- Two of these, 130 mm apart along the axis, hold the motor of a wafer spin dryer in its cradle.
- All heights are from the motor's axis.
- The motor has a barrel of 105 mm. It is lowered from above, 65 mm behind its place, then pushed forward, so the barrel slides through the rear support.
- Ears at the motor's ends are held by M8 screws from behind, 80 mm either side of the axis and level with it. The front ears bear directly on the support; the rear ones slide on bushes that do.
- Cradle sides are 304 plates, 6 mm thick and 200 mm apart inside, each with a slot 30.2 x 8.2 mm centred 45 mm below the axis.
- A drain box lies from 120 mm below the axis.
- The overhung rotor weighs about 100 N, 110 mm ahead of the front support: 100 x 240 / 130 = 185 N down there, 85 N up at the rear. Peak torque is 3.9 N m.
- 160 needed a year.

The way the motor goes in decides the shape: a U, open at the top. Its round floor has 53.5 mm radius about the axis, so the 105 mm barrel drops in and slides forward with 1 mm to spare all round.

The same plate serves at the front and the rear, since both take the same screw pattern. It is laser-cut from 8 mm 304 and welded between the cradle sides. Tabs 5 mm long in the sides' slots fix its height and its place along the axis while it is welded. This matters at the front, where the rear face of the plate is the motor's stop.

The arms beside the U are 46.5 mm wide and hold the M8 threads. They end 14 mm above the axis, which leaves 10 mm of steel over each thread. Peak torque loads the screws with only 3.9 / 0.16 = 24 N.

Below the U remain 41.5 mm of plate. Its lower edge clears the drain box by 25 mm.

The model, in OpenSCAD:

```openscad
// Motor yoke.

$fn = 180;

SIDES = [-1, 1];
EAR_X = 80;
BARREL_D = 105;
CRADLE_X = 100;
YOKE_T = 8;
TAB = 30;
TAB_L = 5;
YOKE_TAB_Z = -45;
eps = 0.01;

module drill(places, d, depth) {
    for (p = places)
        translate([p[0], p[1], p[2] - depth - eps])
            cylinder(d = d, h = depth + 2 * eps);
}

module yoke_outline() {
    difference() {
        union() {
            translate([-CRADLE_X, -95])
                square([2 * CRADLE_X, 95 + 14]);
            translate([0, YOKE_TAB_Z])
                square([2 * (CRADLE_X + TAB_L), TAB], center = true);
        }
        hull()
            for (y = [0, 40])
                translate([0, y])
                    circle(d = BARREL_D + 2);
    }
}

module yoke() {
    difference() {
        linear_extrude(YOKE_T)
            yoke_outline();
        drill([for (side = SIDES) [side * EAR_X, 0, YOKE_T]], 8, YOKE_T);
    }
}

yoke();
```
